- Closes a drone's outer wing panel ahead of the aileron and joins the edges of its upper and lower skins.
- Datum: the trailing edge, with distances ahead of it; y along it from the panel's root; heights from the chord line.
- Skin edges at the aileron: 42.5 mm ahead. There the glue faces are at 7.0 above and 1.4 below. Going forward they part by 0.17 mm and 0.037 mm per mm.
- Aileron: y 270 to 732, hinged by tape on the upper skin's edge.
- Root rib: its back is at about y 11. The spar should reach past the aileron's outer end.
- Load: about 11 N of air load from the aileron, spread along it.
- Bonded in; no water inside.
- 240 a year.

Here the skins need a straight, light edge to be glued to, more than they need strength. A strip of cedar gives that, sawn to a bevelled section that is the same all along.

The strip is 8 mm wide, which gives each skin a fair glue face and backs the upper skin under the hinge tape. Its rear face lies flush with the skin edges. Following the skins, it is 8.4 mm high at the rear and 10.1 mm at the front.

It runs from y 12, just clear of the root rib, to y 746, 14 mm past the aileron, so the corner of the skins' cut-out is backed too. That makes it 734 mm long.

If it were held only at the aileron's ends and had no help from the skins, 11 N over 462 mm would make 635 N mm, or 635 / (8 x 8.4² / 6) = 7 MPa. Cedar carries that easily.

The part in FreeCAD (millimetres):

```python
"""Outer rear spar. x aft from the trailing edge, z up from the chord line; y from the spar's inboard end, which lies 12 mm from the panel's root."""

import FreeCAD as App
import Part
from FreeCAD import Vector
import math

UP, DOWN = 1, -1
SKIN = 1
BOND = 0.18  # glue line
ROOM = SKIN + BOND
PLY_THICK = 9
WING = {UP: ((0, 0), (0, 0.045), (0.12, 0.098), (0.42, 0.0986), (0.72, 0.0476)),
        DOWN: ((0, 0), (0, 0.026), (0.06, 0.033), (0.2, 0.0296), (0.3, 0.0259)), "edge": SKIN}
AILERON = {"foil": WING, "chord": 42, "end": 732}
HINGE_GAP = 0.5
REAR_SPAR_W = 8


def run_height(foil, side, ahead, inset=0.0):
    """z of the straight run, so far ahead of the trailing edge."""
    u, h = foil[side][-1]
    slope = h / (1 - u)
    return side * (foil["edge"] + slope * ahead - inset * math.hypot(1, slope))


def run_strip(foil, front, rear):
    """Corners (x from the trailing edge, z) of a strip that fills the room between the straight runs."""
    return [(-d, run_height(foil, side, d, ROOM)) for d, side in ((front, UP), (rear, UP), (rear, DOWN), (front, DOWN))]


def rear_spar_corners(c):
    return run_strip(c["foil"], c["chord"] + HINGE_GAP + REAR_SPAR_W, c["chord"] + HINGE_GAP)


REAR_SPAR = (PLY_THICK + 3, AILERON["end"] + 14)
corners = rear_spar_corners(AILERON)
length = REAR_SPAR[1] - REAR_SPAR[0]

points = [Vector(x, 0, z) for x, z in corners]
profile = Part.Face(Part.makePolygon(points + points[:1]))

result = profile.extrude(Vector(0, length, 0))
Part.show(result)
```
